- Holds the two ball bearings on which a service robot's head turns.
- Everything is measured from the top face of a 3 mm plate (z = 0), on the head's vertical axis.
- The plate has a 48.2 mm hole and four 4.5 mm holes at 45° on a 58 mm circle. Screws come from below.
- Bearings 30 x 42 x 7: one from -36 to -29, the other from -6 to +1. Push and pull along the axis must both be held.
- Above: a 41 mm nut turns with the head from +3.5 up, and a 62 mm gear from +7 up.
- Below: a 45 mm nut turns from -40 down. Its 34 mm sleeve reaches up to the lower bearing.
- A sensor on the plate starts 34 mm from the axis.
- Load: 100 N down, 106 mm off the axis, or 353 N on each bearing.
- 1,000 a year, dry rooms.

All its working faces are round about one axis, so it is turned from aluminium 6061. One 42 mm bore runs down from the top to a lip and holds both bearings. The seats can be bored together, which keeps them in line.

The lip is 3 mm thick with a 38.5 mm opening. It carries the lower outer ring against downward load and clears the 34 mm sleeve. A snap-ring groove, 43.2 mm across, sits directly over the upper bearing and holds against a pull.

The bore stays 42 mm wide up to the top face, so the 41 mm nut turns inside it with 0.5 mm all round. That saves height.

The flange is 67 mm across, just inside the sensor, and 6 mm thick. Its top stays 1 mm under the gear. It has four M4 threads because the screws come from below. The body is 48 mm outside, which leaves a 3 mm wall.

The model, in CadQuery:

```python
"""Pan housing. Its origin is on the shoulder plate."""

import cadquery as cq

TIGHT = 0.01  # on the diameter of a bearing's seat
CHASSIS_T = 4
PLATE_T = 3
CHASSIS_Z = 18
CHASSIS_TOP = CHASSIS_Z + CHASSIS_T
DECK_GAP = 65
DECK_Z = CHASSIS_TOP + DECK_GAP
DECK_TOP = DECK_Z + PLATE_T
POST_L = 196
WAIST_Z = DECK_TOP + POST_L
SHOULDER_Z = WAIST_Z + PLATE_T + POST_L
SHOULDER_TOP = SHOULDER_Z + PLATE_T
PAN_HOUSING_D, PAN_FLANGE, PAN_PCD = 48, (67, 6), 58
PAN_BEARING_Z = (452, 482)

PAN_FLOOR = PAN_BEARING_Z[0] - 3
RING_GROOVE = (43.2, 1.6)  # for a snap ring SB 42
PAN_BORE, PAN_LIP_D, RING_GROOVE_Z = 42 - TIGHT, 38.5, PAN_BEARING_Z[1] + 7 - SHOULDER_TOP  # for two 6806 bearings

floor, seat = PAN_FLOOR - SHOULDER_TOP, PAN_BEARING_Z[0] - SHOULDER_TOP
thick = PAN_FLANGE[1]

flange = cq.Workplane("XY").circle(PAN_FLANGE[0] / 2).extrude(thick).edges("%CIRCLE").chamfer(0.4)
groove = cq.Workplane("XY", origin=(0, 0, RING_GROOVE_Z)).circle(RING_GROOVE[0] / 2).extrude(RING_GROOVE[1])

housing = (
    cq.Workplane("XY", origin=(0, 0, floor))
    .circle(PAN_HOUSING_D / 2)
    .extrude(-floor)
    .faces("<Z")
    .edges()
    .chamfer(0.8)
    .union(flange)
    .faces(">Z")
    .workplane(origin=(0, 0, thick))
    .cboreHole(PAN_LIP_D, PAN_BORE, thick - seat)
    .faces(">Z")
    .edges(cq.selectors.RadiusNthSelector(0))
    .chamfer(0.6)
    .cut(groove)
    .faces(">Z")
    .workplane(origin=(0, 0, thick))
    .polarArray(PAN_PCD / 2, 45, 360, 4)
    .hole(4)
)

result = housing
```
